The output lever of a model aircraft servo turns a shaft's 0.225 N m, its worst jam, into a pull on 0.9 mm pushrod wire, at a choice of lever lengths that covers 8 to 13 mm. Down from the shaft's tip there are 2.0 mm of spline with 40 serrations, 4.4 mm over the crests and 4.1 mm at the roots, then a thinner neck, a 4.68 mm collar from 2.7 mm, and the case's roof at 3.5 mm; a boss 2.3 mm across stands 5.55 mm from the axis and rises to 2.5 mm below the tip. The user pushes the lever on by hand and secures it with an M2 x 4 screw, head 3.2 mm across, in the shaft's end; 100,000 are needed a year, for outdoor use.

PA6 is tough, wears well against wire, and lets 40 fine serrations be moulded in the socket. They are 0.03 mm tight on the shaft, so a hand can push the horn on and no play remains.

The hub is 6.4 mm across and 3.9 mm high. It ends 0.6 mm above the roof, and a 4.9 mm mouth lets it pass over the collar. A 0.7 mm web lies on the shaft's tip, where the screw clamps it with 3.3 mm of thread engaged. A shallow recess takes the head.

The arm sits at the hub's outer face, well above the boss. It is 1.2 mm thick and tapers to 3.4 mm at its tip, with five 1.0 mm holes from 7.2 to 14.4 mm. With the wire in the outermost, 15.6 N × 11.2 mm / 4.3 mm³ gives 41 MPa at the hub. Dry nylon bears that easily; damp nylon has little in hand.

CAD program (FreeCAD, mm):

```python
"""Horn."""

import math

import FreeCAD as App
import Part
from FreeCAD import Vector

DRAFT = 0.5
EDGE_R = 0.2
LEAD_IN = 0.3
SMALL_CHAMFER = 0.1
SPLINE_D = 4.4
SPLINE_ROOT_D = 4.1
SPLINE_TEETH = 40
HORN_HUB_D, HORN_H, ARM_T, ARM_BLEND_R = 6.4, 3.9, 1.2, 1.5
ARM_REACH, ARM_ROOT_W, ARM_TIP_W = 16, 5.0, 3.4
HORN_HOLE_D, HORN_HOLES, HORN_HOLE_X, HORN_HOLE_PITCH = 1.0, 5, 7.2, 1.8
HORN_RECESS_D, HORN_RECESS, HORN_MOUTH_D, HORN_MOUTH = 3.8, 0.3, 4.9, 0.6
HORN_WEB, HORN_SCREW_HOLE_D, SPLINE_PRESS = 0.7, 2.2, 0.03  # a push fit without play


def spline_points(tight=0.0):
    """Corners of the 40 serrations: a crest and a root, each a fifth of the pitch wide."""
    step = 2 * math.pi / SPLINE_TEETH
    corners = ((-0.4, SPLINE_ROOT_D), (-0.1, SPLINE_D), (0.1, SPLINE_D), (0.4, SPLINE_ROOT_D))
    return [Vector((d - tight) / 2 * math.cos((k + f) * step), (d - tight) / 2 * math.sin((k + f) * step), 0) for k in range(SPLINE_TEETH) for f, d in corners]


def horn_outline():
    tip_x = ARM_REACH - ARM_TIP_W / 2
    taper = math.asin((ARM_ROOT_W - ARM_TIP_W) / (2 * tip_x))
    side = Vector(tip_x + ARM_TIP_W / 2 * math.sin(taper), ARM_TIP_W / 2 * math.cos(taper), 0)
    root = Vector(0, ARM_ROOT_W / 2, 0)

    # the blend touches the hub circle and the side of the arm
    hub_r = HORN_HUB_D / 2
    along = (side - root).normalize()
    normal = Vector(-along.y, along.x, 0)
    height = root.dot(normal) + ARM_BLEND_R
    centre = normal * height + along * math.sqrt((hub_r + ARM_BLEND_R) ** 2 - height ** 2)
    to_hub = (centre * -1).normalize()
    on_hub = centre + to_hub * ARM_BLEND_R
    on_arm = centre - normal * ARM_BLEND_R
    blend_mid = centre + (to_hub - normal).normalize() * ARM_BLEND_R

    def below(p):
        return Vector(p.x, -p.y, 0)

    edges = [
        Part.LineSegment(side, on_arm).toShape(),
        Part.Arc(on_arm, blend_mid, on_hub).toShape(),
        Part.Arc(on_hub, Vector(-hub_r, 0, 0), below(on_hub)).toShape(),
        Part.Arc(below(on_hub), below(blend_mid), below(on_arm)).toShape(),
        Part.LineSegment(below(on_arm), below(side)).toShape(),
        Part.Arc(below(side), Vector(ARM_REACH, 0, 0), side).toShape(),
    ]
    return Part.Face(Part.Wire(edges))


def make_horn():
    """Lies on its outer face, z = 0, with the splined socket up."""
    floor = HORN_RECESS + HORN_WEB
    arm = horn_outline().extrude(Vector(0, 0, ARM_T))

    hub_h = HORN_H - ARM_T
    top_r = HORN_HUB_D / 2 - hub_h * math.tan(math.radians(DRAFT))
    hub = Part.makeCone(HORN_HUB_D / 2, top_r, hub_h, Vector(0, 0, ARM_T))
    hub = hub.makeFillet(EDGE_R, [e for e in hub.Edges if e.CenterOfMass.z > HORN_H - 0.01])
    horn = arm.fuse(hub).removeSplitter()

    points = spline_points(SPLINE_PRESS)
    spline = Part.Face(Part.makePolygon(points + points[:1]))
    spline.translate(Vector(0, 0, floor))
    horn = horn.cut(spline.extrude(Vector(0, 0, HORN_H - floor)))

    mouth_z = HORN_H - HORN_MOUTH
    horn = horn.cut(Part.makeCylinder(HORN_MOUTH_D / 2, HORN_MOUTH, Vector(0, 0, mouth_z)))
    lead_r = SPLINE_D / 2 + SMALL_CHAMFER
    horn = horn.cut(Part.makeCone(lead_r - LEAD_IN, lead_r, LEAD_IN, Vector(0, 0, mouth_z - LEAD_IN)))
    horn = horn.cut(Part.makeCylinder(HORN_RECESS_D / 2, HORN_RECESS))
    horn = horn.cut(Part.makeCylinder(HORN_SCREW_HOLE_D / 2, floor))
    for k in range(HORN_HOLES):
        horn = horn.cut(Part.makeCylinder(HORN_HOLE_D / 2, ARM_T, Vector(HORN_HOLE_X + k * HORN_HOLE_PITCH, 0, 0)))
    return horn


result = make_horn()
Part.show(result)
```
